A PTFE bellows ends in a soft flange that must be bolted to a metal shaft plate. The screws need something firm to pull on behind the flange, and it has to go on from the side. Two such pieces back each flange; 2,400 a year.

Datum: pump axis and the rear face of the flange.
- Flange: 104 mm diameter, 6 mm thick, with six 5 mm holes on a 94 mm circle, the first at 30° from the split.
- Neck behind it: 84 mm diameter, 6.5 mm long.
- Shaft plate: its rim, 105.2 to 110 mm diameter, reaches round the flange to the datum.
- Screws: M4, reaching 4.1 mm behind the datum.
- Pull: up to 3.5 kN in all, repeated up to 120 times a minute.
- Surroundings: clean dry air in a 114 mm bore.

3.5 kN over six M4 screws is 583 N each, or 66 MPa in the screw. The ring takes the threads itself, since there is no room for nuts in a 6.5 mm neck. Stainless steel, 5 mm thick, gives the screws 4.1 mm of thread and leaves 1.5 mm to slide the piece in.

The shape is flat, so it is laser cut; the three holes are then drilled and tapped.

The bore is 85 mm, 0.5 mm clear of the neck all round. The ring therefore backs the flange on about 2,700 mm², and the PTFE sees only 1.3 MPa. The outside is 110 mm, so the edge lands on the shaft plate's rim. Metal meets metal there, and tightening the screws can't crush the flange.

Each piece stops 0.5 mm short of the centre line. The 1 mm gap lets both halves close round the neck without touching.

The part in CadQuery (millimetres):

```python
"""Half ring."""

import cadquery as cq

BOLT_CIRCLE = 94
RING_BORE, RING_T, RING_GAP = 85, 5, 1
DISC_D = 110

half = (
    cq.Workplane("XY", origin=(0, RING_GAP / 2, 0))
    .box(2 * DISC_D, DISC_D, RING_T, centered=(True, False, False))
)
bolt_holes = (
    cq.Workplane("XY")
    .polarArray(BOLT_CIRCLE / 2, 30, 60, 3, fill=False)
    .circle(4 / 2)
    .extrude(RING_T)
)

ring = (
    cq.Workplane("XY")
    .circle(DISC_D / 2)
    .circle(RING_BORE / 2)
    .extrude(RING_T)
    .intersect(half)
    .cut(bolt_holes)
)

result = ring
```
